Four of these carry supply and signal from an M12 A-coded plug to a circuit board, so 800,000 are needed a year. From the plug's cup floor as datum, each stands out 7 mm at 1.0 mm diameter, on a 5 mm circle at 45° to the board; the plastic floor, moulded round it, is 1.5 mm thick, and a plastic skirt runs on to 5.5 mm inside. The board, up to 1.8 mm thick and centred between the pins, ends at the floor's inner face, and the joint to it must be soldered beyond the skirt, then cast in resin. A socket pushes on the tip with 10 N and sideways with 4 N, and may not loosen the pin.

The shank has to be 1.0 mm, but at that size the pins would stand 2.5 mm apart across the board, too far to solder well. So the tail is 1.7 mm thick, which leaves 1.84 mm between tails: the board slides in and the solder gap stays small.

The tail is 7.5 mm long and reaches 8 mm inside the datum, 2.5 mm past the skirt, for soldering. A 0.5 mm cone leads to the shank, as extruding the wire requires.

A waist, 1.4 mm across and 0.5 mm wide, lies within the moulded floor and keys the pin against push and pull.

Sideways, 4 N × 7 mm on a 1 mm shank gives 285 MPa. C260 is ductile enough to head and hardens as it is worked; it must not be annealed afterwards. Both ends are rounded by 0.4 mm.

The part in CadQuery (millimetres):

```python
"""Contact pin. The origin is the middle of the tail's free end; the tip points to +Z, and the plug's cup floor lies at Z = 8."""

import cadquery as cq

PIN_D = 1
PIN_L = 15
TAIL_D, TAIL_L, TAIL_CONE, PIN_ROUND = 1.7, 7.5, 0.5, 0.4  # the tails straddle a board of up to 1.8
WAIST_D, WAIST_W, WAIST_Z = 1.4, 0.5, 6.75  # keys the pin in the floor

pin = (
    cq.Workplane("XZ")
    .polyline([
        (0, 0),
        (TAIL_D / 2, 0),
        (TAIL_D / 2, WAIST_Z),
        (WAIST_D / 2, WAIST_Z),
        (WAIST_D / 2, WAIST_Z + WAIST_W),
        (TAIL_D / 2, WAIST_Z + WAIST_W),
        (TAIL_D / 2, TAIL_L),
        (PIN_D / 2, TAIL_L + TAIL_CONE),
        (PIN_D / 2, PIN_L),
        (0, PIN_L),
    ])
    .close()
    .revolve(360, (0, 0, 0), (0, 1, 0))
    .faces("<Z or >Z")
    .edges()
    .fillet(PIN_ROUND)
)

result = pin
```
